The bottom of an incubator shaker carries all 184 kg, and as much again when a second unit stands on top, and joins the panels. Datum: x from the middle, y from the front face, z from this part's underside (mm).

- Four M12 levelling feet: x ±296, y 80 and 692.
- Chamber posts: x ±322, y 692.
- Drive bridge: M6 bolts, x ±247, y 135, 260 and 385; 210 N turns there at 8 Hz.
- Condensing unit: M6, x -300 and 20, y 438 and 662.
- Motor: M6 studs at (76, 335) and (106, 355).
- Mains tray: M4, x 118 and 324, y 448 and 656.
- Earth terminal: M4, x 180, y 695.
- Side panels at x ±346.8: M4 at y 362, z 48 and 121; y 402 and 694, z 20.
- Front frame at y 1.5, with returns 48 deep: M4 at x ±250, z 41.
- Back at y 720: M4 at x ±200, z 34.
- Panel openings start at z 56.
- No finger gaps at corners.
- 600 a year.

One bent pan can carry the machine and give all four panels something to screw to. I cut it by laser from 4.76 mm S235 and bend it, which needs no tools of its own at 600 a year. It is powder coated after welding, with the threads and the seats of the earth terminal and screws masked: they stay bare, so that the base and every panel are earthed.

With a second unit on top, each foot bears about 2 × 184 × 9.81 / 4 = 900 N. The 14.8 mm foot holes take the collars of M12 weld nuts. The sheet is thick enough for 4.76 / 0.7 = 6.8 turns of M4 thread, so panels and tray screw straight into it.

The rim stiffens the floor. It is 52 mm high and so stays 4 mm below the panel openings. Only between y 170 and 385 do the sides rise to 136 mm, to reach the side panels' screws at z 121. The sides start at y 55, behind the front frame's 48 mm returns.

Bending leaves the corners open, so narrow tongues of the floor run out there and keep fingers from getting in.

The part in OpenSCAD (millimetres):

```openscad
// Base. Here z runs from the floor: the underside, the brief's z 0, is at BOTTOM.

$fn = 96;
eps = 0.1;

BOTH = [-1, 1];
HALF = 348;
DEPTH = 720;
BOTTOM = 54;
HEIGHT = 1028;
TOP = BOTTOM + HEIGHT;
// stock gauges
SKIN = 1.21;
FRAME_T = 1.52;
BASE_T = 4.76;
INSIDE = HALF - SKIN;
BASE_Z = BOTTOM + BASE_T;
BASE_RIM = 106;
BASE_EAR = 190;
BEND = 6;  // inside radius
FEET_Y = [80, 692];
FEET = [for (x = BOTH, y = FEET_Y) [x * 296, y, BOTTOM]];
COLLAR_HOLE = 14.8;  // for weld nuts DIN 929 M12
CENTRE_Y = 298;
TRIANGLE = 110;
BRIDGE = 215;
BELT_SPAN = 157;
MOTOR = [0, CENTRE_Y - TRIANGLE + BELT_SPAN, BASE_Z];
COOLER = [-140, 550, BOTTOM];
TRAY_X = [130, 312];
TRAY_Y = [428, 676];
TRAY_T = 2.66;
EARTH = [180, 695, BASE_Z];
EAR_SCREWS = [for (s = BOTH, z = [102, 175]) [s * HALF, 362, z]];
COVER_LOW = [for (y = [402, 694]) [HALF + SKIN, y, 74]];
LEFT_LOW = [for (p = COVER_LOW) [-p.x, p.y, p.z]];
BACK_LOW = [for (x = BOTH) [x * 200, DEPTH + SKIN, 88]];
FRONT_LOW = [for (x = BOTH) [x * 250, 0, 95]];
BRIDGE_BOLTS = [for (x = BOTH, y = [135, 260, 385]) [x * (BRIDGE + 32), y, BOTTOM]];
BRACKET_SLOTS = [[76, -10, 0], [106, 10, 0]];
BRACKET_STUDS = [for (slot = BRACKET_SLOTS) MOTOR + slot];
COOLER_BOLTS = [for (x = BOTH, y = BOTH) COOLER + [x * 160, y * 112, 0]];
BASE_NUTS = concat(BRIDGE_BOLTS, COOLER_BOLTS);
TRAY_SCREWS = [for (i = [0, 1], j = [0, 1])
    [TRAY_X[i] + BOTH[i] * 12, TRAY_Y[j] - BOTH[j] * 20, BASE_Z + TRAY_T]];


// Upright outline with two round corners at the bottom, inset from the outer face of the sheet.
module trough(low, high, rim, inset) {
    bend = BEND + BASE_T;
    hull() {
        for (x = [low + bend, high - bend])
            translate([x, BOTTOM + bend]) circle(bend - inset);
        translate([low + inset, rim - 1]) square([high - low - 2 * inset, 1]);
    }
}

// Section of a sheet with both edges bent up to the rim.
module folded(low, high, rim) {
    difference() {
        trough(low, high, rim, 0);
        trough(low, high, rim + 1, BASE_T);
    }
}

// Sheet with its flanges at the left and right.
module side_sheet(start, end) {
    translate([0, end, 0])
        rotate([90, 0, 0])
            linear_extrude(end - start)
                folded(-INSIDE, INSIDE, BASE_EAR);
}

// Sheet with its flanges at the front and back.
module end_sheet(start, end) {
    translate([start, 0, 0])
        rotate([90, 0, 90])
            linear_extrude(end - start)
                folded(FRAME_T, DEPTH, BASE_RIM);
}

// A round hole at each place, along z unless turned.
module holes(places, d, turn = [0, 0, 0], reach = 10) {
    for (p = places)
        translate(p) rotate(turn) cylinder(d = d, h = 2 * reach, center = true);
}

// A box over the three ranges.
module block(x, y, z) {
    translate([min(x), min(y), min(z)])
        cube([abs(x[1] - x[0]), abs(y[1] - y[0]), abs(z[1] - z[0])]);
}

difference() {
    union() {
        difference() {
            side_sheet(55, 705);
            for (y = [[50, 170], [385, DEPTH]])
                block([-HALF, HALF], y, [BASE_RIM, TOP]);
        }
        end_sheet(-320, 320);
        intersection() {
            side_sheet(0, DEPTH);
            union() {
                block([-335.5, 335.5], [14, 60], [BOTTOM - eps, BASE_Z + eps]);
                // tongues shut the corners against fingers
                for (s = BOTH)
                    block([s * 325, s * 335.5], [3, DEPTH - 3], [BOTTOM - eps, BASE_Z + eps]);
            }
        }
    }
    holes(FEET, COLLAR_HOLE);
    holes(BASE_NUTS, 6.6);
    holes(BRACKET_STUDS, 6);  // clinch studs M6
    holes(concat(EAR_SCREWS, COVER_LOW, LEFT_LOW), 4, [0, 90, 0]);
    holes(concat(BACK_LOW, FRONT_LOW), 4, [90, 0, 0]);
    holes(concat(TRAY_SCREWS, [EARTH]), 4);
}
```
